- Job: tie the two deck plates of a spraying drone's body together and carry a removable side panel.
- Deck plates: inner faces 48 mm apart, each with a 4.5 mm hole on one common axis for an M4 screw that reaches about 5.7 mm past the plate.
- Panel: its inner face lies 5 mm outboard of that axis. It has two 3.4 mm holes, 10 mm above and below mid-height, for M3 screws that reach about 7 mm past it.
- Load: the pair at the tail also holds the battery tray, which pulls each lower screw with about 50 N in a 3 g landing.
- Panels come off often, from outside, with no access behind.
- Outdoors, in damp air with traces of spray.
- 1,200 a year.

The piece needs two parallel ends, one flat side and four threads, so I saw it from 10 mm square 6061 bar. The bar's own face lies 5 mm from its axis, just where the panel must rest, and needs no milling. Length is 48 mm.

Each end has an M4 thread 8 mm deep, more than the 5.7 mm that the screw uses. Two M3 threads run right through the 10 mm width at 10 mm above and below the middle, so no nut is needed behind and the tap clears its chips. The M4 core holes stop 13.9 mm from mid-height and the M3 threads reach out to 11.5 mm, which leaves 2.4 mm of metal between them.

At 1,200 a year one drilling jig for all four holes pays. Black anodising protects it from damp and spray.

The part in build123d (millimetres):

```python
"""Panel pillar. Ties the two plates together and carries a panel; those at the tail also carry the battery tray."""

from build123d import *

PITCH = {3: 0.5, 4: 0.7, 5: 0.8, 6: 1, 8: 1, 10: 1}
GAP = 48
PILLAR_W = 10
PILLAR_SCREW_Z = (-10, 10)
CUT = Mode.SUBTRACT
ON_END = (Align.CENTER, Align.CENTER, Align.MIN)
LEFT = (0, 1, 0)


def rod(d, at, way, length, mode=Mode.ADD, end_d=None):
    """A cylinder, or a cone that ends in end_d, from a point along a direction."""
    with Locations(Plane(at, z_dir=way)):
        if end_d is None:
            Cylinder(d / 2, length, align=ON_END, mode=mode)
        else:
            Cone(d / 2, end_d / 2, length, align=ON_END, mode=mode)


def hole(at, along, d, depth, **more):
    """A plain hole; flat=True gives it a flat floor, ream=True a reamed wall, bore=True a bored one."""
    return dict(at=tuple(at), along=tuple(along), d=d, depth=depth, **more)


def tapped(at, along, thread, length, through=False):
    """A tapped hole with its core drilled three pitches deeper."""
    pitch = PITCH[thread]
    return hole(at, along, round(thread - pitch, 1), length + (0 if through else 3 * pitch), tap=thread, pitch=pitch, tap_depth=length, through=through)


def drill(holes):
    for h in holes:
        rod(h["d"], h["at"], h["along"], h["depth"], CUT)
        if "tap" in h:
            rod(h["tap"], h["at"], h["along"], h["tap_depth"], CUT)


PILLAR_HOLES = [*(tapped((0, 0, s * GAP / 2), (0, 0, -s), 4, 8) for s in (1, -1)), *(tapped((0, -PILLAR_W / 2, z), LEFT, 3, PILLAR_W, through=True) for z in PILLAR_SCREW_Z)]

with BuildPart() as pillar:
    Box(PILLAR_W, PILLAR_W, GAP)
    drill(PILLAR_HOLES)

result = pillar.part
```
